We need the plate that closes the pedestal and carries everything that turns. Datum: waist axis, x toward the waist drive.

- Below: a steel box, 650 (x) by 670, with a 576 x 520 opening. Stay within the box.
- On top, at the centre: a ring with a Ø210 face and a Ø149.85 spigot 8 long, held by twelve M10 on Ø184, the first on x.
- Below, at x = 216: a drive with a Ø126 face and a Ø62 nose that passes up through. Its four M8 come down through the plate, on washers Ø21 and 4 thick, at (194.9, ±45.3) and (254.3, ±32.1). It must shift 2 mm each way to set a gear mesh.
- A Ø560 cover turns 4 mm above the plate.

The tilting moment reaches 900 N m. The whole 380 kg robot is lifted by this plate, with M12 eyebolts. Indoors, paint mist. Sixty a year.

The plate must hold a bearing ring and a gear drive true to each other, so both seats belong in one thick piece. I flame-cut it from 30 mm S235, 625 square, which leaves a ledge on the box for a weld all round.

Half the tilting moment bends each side. Through the bores about 383 mm of width remains, 29 thick: 450,000 / (383 × 29² / 6) = 8 MPa. Strength is ample; the thickness is there for stiffness and threads.

Each seat is milled 1 deep and 4 wider all round than its part. The ring's seat and Ø150 bore are cut after welding, so weld distortion doesn't reach the bearing. The drive's nose gets a Ø70 hole and its screws Ø12.5 holes, which leave 2.25 mm each way.

Four M12 threads at (±245, ±250) lie 350 from the axis, outside the turning cover, so eyebolts fit with the robot complete. The threads are 22 deep, because the shank of a DIN 580 eyebolt is 20.5 long: in 20 of thread its collar may not seat, and a slanting pull would then bend it. The drill's point stops 2.6 short of the underside, so the holes stay blind.

The part in build123d (millimetres):

```python
"""Top plate."""

import math
from functools import cache
from build123d import *

THREAD = {3: 0.5, 4: 0.7, 5: 0.8, 6: 1, 8: 1.25, 10: 1.5, 12: 1.75, 16: 2, 20: 2.5}
CLEAR = {3: 3.4, 4: 4.5, 5: 5.5, 6: 6.6, 8: 9, 10: 11}
LEAD = 0.5  # lead-in chamfer
PLATE, PLATE_T, PLATE_CORNER = 625, 30, 25
SEAT_SINK, SEAT_RIM = 1, 4  # the seats of the ring and the drive: depth, and how far each reaches beyond its part all round
LIFTING_HOLES = [(x, y) for x in (-245, 245) for y in (-250, 250)]
SLEW_INNER_PCD = 184
SLEW_SCREWS = 12
RING_OD = 210
RING_SPIGOT = 150
MODULE = 3
WHEEL_TEETH = 120
PINION_TEETH = 24
WAIST_CENTRES = MODULE * (WHEEL_TEETH + PINION_TEETH) / 2
BELL_D = 126
BELL_PCD = 100
BELL_FLOAT = 12.5
BELL_BOLTS = {"waist": (65, 140, 220, 295), "shoulder": (9, 99, 189, 279), "crank": (65, 155, 245, 335)}  # each drive's screws, in degrees; the waist's count from the side toward the waist axis
DRIVE_HOLE = 70  # the drive's nose shifts in it, to set the gear mesh
FLIP = Rot(180, 0, 0)


def polar(radius, angle):
    return radius * math.cos(math.radians(angle)), radius * math.sin(math.radians(angle))


def tan(angle):
    return math.tan(math.radians(angle))


def circle_of(pcd, count, start=0):
    return [polar(pcd / 2, start + 360 * k / count) for k in range(count)]


def above(points, z):
    """Places at height z from which holes and screws go down."""
    return [Pos(x, y, z) for x, y in points]


def below(points, z):
    """Places at height z from which holes and screws go up."""
    return [Pos(x, y, z) * FLIP for x, y in points]


def cutter(*points):
    """A round cutter from its half outline (r, z), which starts and ends on the axis."""
    return Solid.revolve(Face(Wire.make_polygon([(r, 0, z) for r, z in points])), 360, Axis.Z)


def tapped(places, size, depth):
    """Blind tapped holes, drilled two pitches deeper."""
    core, end = round(size - THREAD[size] + 0.01, 1) / 2, depth + 2 * THREAD[size]
    tool = cutter((0, 0), (size / 2, 0), (size / 2, -depth), (core, -depth), (core, -end), (0, -end - core * tan(20)))
    return [at * tool for at in places]


def bored(places, diameter, depth, lead=0):
    """Plain holes, with a lead-in where something is fitted."""
    mouth = [(diameter / 2 + lead, 0), (diameter / 2, -lead)] if lead else [(diameter / 2, 0)]
    tool = cutter((0, 0), *mouth, (diameter / 2, -depth), (0, -depth))
    return [at * tool for at in places]


def cut(*tools):
    """Takes lists of cutters out of the part that is being built."""
    add([tool for group in tools for tool in (group if isinstance(group, list) else [group])], mode=Mode.SUBTRACT)


BELL_HOLES = {axis: [polar(BELL_PCD / 2, angle) for angle in angles] for axis, angles in BELL_BOLTS.items()}
WAIST_DRIVE_SCREWS = [(WAIST_CENTRES - x, y) for x, y in BELL_HOLES["waist"]]


@cache
def make_top_plate():
    with BuildPart() as plate:
        with BuildSketch():
            RectangleRounded(PLATE, PLATE, PLATE_CORNER)
        extrude(amount=PLATE_T)
        cut(bored(above([(0, 0)], PLATE_T), RING_OD + 2 * SEAT_RIM, SEAT_SINK), bored(below([(WAIST_CENTRES, 0)], 0), BELL_D + 2 * SEAT_RIM, SEAT_SINK))
        cut(bored(above([(0, 0)], PLATE_T - SEAT_SINK), RING_SPIGOT, PLATE_T, LEAD), bored(above([(WAIST_CENTRES, 0)], PLATE_T), DRIVE_HOLE, PLATE_T),
            bored(above(circle_of(SLEW_INNER_PCD, SLEW_SCREWS), PLATE_T), CLEAR[10], PLATE_T), bored(above(WAIST_DRIVE_SCREWS, PLATE_T), BELL_FLOAT, PLATE_T),
            tapped(above(LIFTING_HOLES, PLATE_T), 12, 22))  # deeper than an eyebolt's shank of 20.5, so that its collar seats
    return plate.part


result = make_top_plate()
```
